Between a small wave spring and a sliding steel clip we need something that spreads the spring's force and lets the clip move without scratching or grabbing.

Everything is centred on a 4.0 mm screw shank. The spring is a ring of thin steel strip, 4.4 mm inside and 5.8 mm outside, and doesn't slide. The clip below it has a lengthwise slot 4.4 mm wide and moves 3.8 mm back and forth, many times a day. The force is 14 to 17 N, and 23 N if the spring is pressed solid. With the clip flat there is 3.7 mm from it to the screw's head, of which the spring wants at least 2.5 mm. In use the clip tilts, by about 2° shut and 5° open, which takes up to 0.4 mm more from the spring at its middle; it is solid at 1.8 mm. Sideways there is room up to 16 mm in diameter. It runs dry and gets wiped with ethanol. Two go into each product, so 1,600 a year.

The spring ring alone would bear on only 0.7 mm at each side of the slot, with a thin steel edge. A washer of 7 mm outside diameter reaches 1.3 mm past the slot on both sides. That gives about 10 mm² of contact, so 17 N is 1.7 MPa, a light load for acetal, which slides dry on steel.

The thickness is 1 mm. It leaves the spring 2.7 mm with the clip flat, more than the 2.5 mm it wants, and 2.3 mm at its middle with the clip open. The 5° tilt takes another 0.25 mm at one edge of the spring, which leaves about 2.05 mm there, still 0.25 mm short of solid. It is also a stock sheet size. The bore is 4.4 mm, free on the 4.0 mm shank so that the washer can tilt with the clip, and equal to the spring's inside diameter, so the strip is supported across its full width.

It is a flat ring, so laser cutting from sheet finishes it in one operation. A mould for 1,600 such rings a year would have nothing to add.

The part in OpenSCAD (millimetres):

```openscad
// Slide washer.

$fn = 96;

washer_d = 7;
washer_bore = 4.4;
washer_t = 1;
eps = 0.01;

module washer() {
    difference() {
        cylinder(d = washer_d, h = washer_t);
        translate([0, 0, -eps])
            cylinder(d = washer_bore, h = washer_t + 2 * eps);
    }
}

washer();
```
